One end of a letter scale's check link needs a fixed pivot under the iron base. Take the pivot's axis as datum; the counter top is 7.5 mm below it.

The link is flat, 1 mm thick and 7 mm high with a round end, and it swings 3° up and down on a 1.95 mm pin. Above the pivot the base offers a milled boss, 12 mm in diameter, with its face at +6.5 and a 4.00 mm hole going 6.5 mm further up. The link's height and direction set the scale's accuracy, so the pivot must not shift once it is fitted.

Letters push along the link with 2 N. If the scale is picked up by its pan, the link drags the pivot downwards with 14 N and sideways with 7 N. Fitting is from below, before the rest of the scale goes on. 2,000 a year, dry indoor use.

A short turned pin with a fork is enough: free-cutting steel, 15 mm long overall, blackened.

The pull is straight out of the hole, so the grip matters most. The shank is 5 mm long and knurled, pressed in with 0.01 mm of interference because grey iron bears little more. The hole is 1.5 mm deeper than the shank, so the shoulder always reaches the boss and fixes the pivot's height. An undercut behind the shoulder keeps the corner clear.

The fork is 5 mm in diameter, slit 1.5 mm wide for the 1 mm link. The slit ends 4.5 mm above the axis, 1 mm clear of the link's round end, and leaves 2 mm of solid rod under the shoulder. Below the axis the fork reaches 3.5 mm, so it stays 4 mm off the counter. The 2 mm hole is reamed square to the slit.

CAD program (FreeCAD, mm):

```python
"""Link post."""

import FreeCAD as App
import Part
from FreeCAD import Vector

IRON_TIGHT = 0.01
LEAD_IN = 0.3
LINK_Z = 7.5
LINK_PIN_D = 2
FORK_D, FORK_END, SLIT_W, SLIT_UP = 5, 3.5, 1.5, 4.5
SHANK_D = 4
SHANK_L = 5
UNDERCUT_D = 3.8
UNDERCUT_W = 0.9
BOSS_Z = 14
LINK_POST_L = BOSS_Z - LINK_Z

length = LINK_POST_L

# A rod with a knurled shank, slit for the check link; length runs from the pin to the shoulder
shank_r = (SHANK_D + IRON_TIGHT) / 2
fork = Part.makeCylinder(FORK_D / 2, length + FORK_END, Vector(0, 0, -FORK_END))
undercut = Part.makeCylinder(UNDERCUT_D / 2, UNDERCUT_W, Vector(0, 0, length))
shank = Part.makeCylinder(
    shank_r, SHANK_L - UNDERCUT_W - LEAD_IN, Vector(0, 0, length + UNDERCUT_W)
)
lead_in = Part.makeCone(
    shank_r, shank_r - LEAD_IN, LEAD_IN, Vector(0, 0, length + SHANK_L - LEAD_IN)
)
rod = fork.multiFuse([undercut, shank, lead_in])

slit = Part.makeBox(
    2 * FORK_D, SLIT_W, SLIT_UP + FORK_END, Vector(-FORK_D, -SLIT_W / 2, -FORK_END)
)
pin_hole = Part.makeCylinder(
    LINK_PIN_D / 2, 2 * FORK_D, Vector(0, -FORK_D, 0), Vector(0, 1, 0)
)

result = rod.cut(slit).cut(pin_hole)
Part.show(result)
```
